The chemical tank of a spraying drone is filled through a 230 mm mouth, and its lid must open with one hand, stay open by itself and keep splashes in. With the neck's top as z = 0 and its centre as origin, in mm: the neck is 276 across with a ledge 3 deep underneath at z = −12, the tank's roof lies at z = −29 and slopes down behind y = 158, and a sponge ring, 5 thick and 222 to 264 across, seals on the neck. Two hinge blocks, 30 wide, stand at x = ±70 from y = 136 to 156 and up to z = −9, with a 4 mm cross pin at y = 151, z = −16. A snap-in vent needs a 12 mm hole, and 400 lids are made a year.

One moulding can be lid, latch and hinge, which saves assembly. That calls for a plastic that bends often without cracking and ignores crop chemicals: PP.

A 2 mm rib, 250 mm across, presses 1.6 mm into the sponge, and a 224 mm collar centres the ring. Opposite the hinges, two slots free a 35 mm wide tongue of the skirt. Its barb hooks 1.5 mm under the neck's ledge. A 30° ramp lets it snap shut when pushed, and an ear about 20 mm above the roof gives fingers room to pull it free. A window over the barb lets the mould form it without a slide.

Two forks straddle the hinge blocks. Their cross bars meet the blocks at 101°, past upright, so the lid stays open. The pin holes are drilled in line afterwards.

CAD program (FreeCAD, mm):

```python
"""Tank lid. The neck's top, z = 0 in the brief, is at z = 765 here; x and y are the same."""

import math
import FreeCAD as App
import Part
from FreeCAD import Vector

neck_lip = 138
neck_bead_z = 753
neck_top = 765
lid_r, lid_top, barb_reach, seal_t, seal_squeeze = 142.5, 777, 1.5, 5, 1.6
lid_hinge_x = 70
lid_hinge_y = 151
lid_hinge_z = 749
lid_hinge_half = 15
lid_stop = 7


def tan(degrees):
    return math.tan(math.radians(degrees))


def outline(points, z=0):
    """A wire at height z through corners (x, y) or (x, y, radius)."""
    spots, ends, edges = [Vector(p[0], p[1], z) for p in points], [], []
    for k, here in enumerate(spots):
        back, on = (spots[k - 1] - here).normalize(), (spots[(k + 1) % len(spots)] - here).normalize()
        r, half = points[k][2] if len(points[k]) > 2 else 0, back.getAngle(on) / 2
        if r:
            reach = r / math.tan(half)
            middle = here + (back + on).normalize() * (r / math.sin(half) - r)
            ends.append((here + back * reach, middle, here + on * reach))
        else:
            ends.append((here, None, here))
    for k, (start, middle, end) in enumerate(ends):
        if middle is not None:
            edges.append(Part.Arc(start, middle, end).toShape())
        following = ends[(k + 1) % len(ends)][0]
        if (following - end).Length > 1e-6:
            edges.append(Part.LineSegment(end, following).toShape())
    return Part.Wire(edges)


def inset(points, by):
    """Corners of a convex outline that run anticlockwise, with every side moved inward."""
    spots, moved = [Vector(p[0], p[1], 0) for p in points], []
    for k, here in enumerate(spots):
        a, b = (here - spots[k - 1]).normalize(), (spots[(k + 1) % len(spots)] - here).normalize()
        shift = Vector(-a.y - b.y, a.x + b.x, 0) * (by / (1 + a.dot(b)))
        r = points[k][2] if len(points[k]) > 2 else 0
        moved.append((here.x + shift.x, here.y + shift.y, r and max(r - by, 0.5)))
    return moved


def both_ends(points):
    return [*points, *[(p[0], -p[1], *p[2:]) for p in reversed(points)]]


def oblong(half_x, half_y, r=0, x=0, y=0):
    return [(x + half_x, y - half_y, r), (x + half_x, y + half_y, r), (x - half_x, y + half_y, r), (x - half_x, y - half_y, r)]


def drafted(points, z0, z1, angle=1):
    """An outline at z0 that narrows toward z1."""
    return Part.makeLoft([outline(points, z0), outline(inset(points, abs(z1 - z0) * tan(angle)), z1)], True, True)


def turned(points, angle=360):
    """A solid of revolution through (radius, station)."""
    face = Part.Face(outline(points)).rotated(Vector(0, 0, 0), X, 90)
    return face.revolve(Vector(0, 0, 0), Z, angle)


X = Vector(1, 0, 0)
Z = Vector(0, 0, 1)
seal_r = 125
pilot_r = 112
lid_skirt = 749
catch_end = 742
catch_half = 19.5
barb_half = 9
ear_r = 164
ear_z = 756.5
lid_profile = [(0, lid_top - 9), (96, lid_top - 9), (104, lid_top - 3, 1), (lid_r - 9.5, lid_top - 3, 2), (lid_r - 3.3, lid_top - 9, 2), (lid_r - 3, lid_skirt), (lid_r, lid_skirt), (lid_r - 0.4, lid_top - 7.6, 4), (lid_r - 8.3, lid_top, 4), (103, lid_top, 3), (95, lid_top - 6), (0, lid_top - 6)]


def spun(shape, angle):
    return shape.rotated(Vector(0, 0, 0), Z, angle)


def sector(points, angle, half):
    """A section (radius, height) carried round the lid's rim, half a width each way."""
    span = math.degrees(half / lid_r)
    return spun(turned(points, 2 * span), angle - span)


def catch_window():
    return spun(drafted(oblong(4.5, barb_half + 1.5, x=neck_lip + 1), lid_top + 1, neck_bead_z, 1), 270)


def under_stops():
    return [drafted(oblong(lid_hinge_half + 0.7, 3, x=x, y=lid_hinge_y + lid_stop + 2), catch_end, lid_hinge_z + lid_stop, 0.6) for x in (lid_hinge_x, -lid_hinge_x)]


def moulded_lid():
    """It swings on two forks, whose cross bars stop it open. One latch, with a 30 degree ramp and an ear 20 mm above the tank, snaps under the neck's bead and presses the rib into the seal."""
    rib_z, tab_end, bar_y = neck_top + seal_t - seal_squeeze, 745, lid_hinge_y + lid_stop
    tab = [(lid_r - 3, lid_skirt + 1), (lid_r - 2.9, tab_end), (lid_r + 0.05, tab_end), (lid_r - 0.1, lid_skirt + 1)]
    barb = [(lid_r - 1, neck_bead_z), (neck_lip - barb_reach, neck_bead_z), (neck_lip - barb_reach, neck_bead_z - 0.7), (lid_r - 2.6, tab_end + 1.4), (lid_r - 1, tab_end + 1.4)]
    lid = turned(lid_profile)
    added = [
        turned([(seal_r - 1, rib_z), (seal_r + 1, rib_z), (seal_r + 1.2, lid_top - 2), (seal_r - 1.2, lid_top - 2)]),
        turned([(pilot_r - 2.2, neck_top - 4), (pilot_r - 0.9, neck_top - 4), (pilot_r, neck_top - 2.5), (pilot_r + 0.15, lid_top - 2), (pilot_r - 2.4, lid_top - 2)]),
        sector(tab, 270, catch_half),
        sector(barb, 270, barb_half),
        spun(drafted(both_ends([(lid_r - 2.5, 2.5 - catch_half), (ear_r, 2.5 - catch_half, 8)]), ear_z, ear_z + 3), 270),
    ]
    removed = [spun(drafted(oblong(7, 2, x=lid_r - 2, y=side * catch_half), catch_end - 1, lid_top + 1), 270) for side in (1, -1)]
    removed.append(catch_window())
    for x in (lid_hinge_x, -lid_hinge_x):
        fork = drafted(oblong(lid_hinge_half + 3.4, 30, 1.5, x=x, y=bar_y - 26.8), catch_end, lid_top - 9.5, 0.6)
        fork = fork.cut(drafted(oblong(lid_hinge_half + 0.3, 30, x=x, y=bar_y - 30.15), catch_end, lid_top, -0.6))
        added.append(fork.cut(Part.makeCone(lid_r - 1, lid_r - 1.5, 40, Vector(0, 0, catch_end))))
        removed += [drafted(oblong(1.5, 1.5, x=x + side * (lid_hinge_half - 2), y=bar_y + 3.6), lid_top, lid_hinge_z + lid_stop + 2, 0.6) for side in (1, -1)]
    removed += under_stops()
    removed.append(Part.makeCylinder(12 / 2, 3, Vector(0, 0, lid_top - 9)))
    lid = lid.multiFuse(added).removeSplitter()
    for tool in removed:
        lid = lid.cut(tool)
    return lid


lid = moulded_lid()
lid = lid.cut(Part.makeCylinder(4.2 / 2, 2 * lid_r, Vector(-lid_r, lid_hinge_y, lid_hinge_z), X))

result = lid.removeSplitter()
Part.show(result)
```
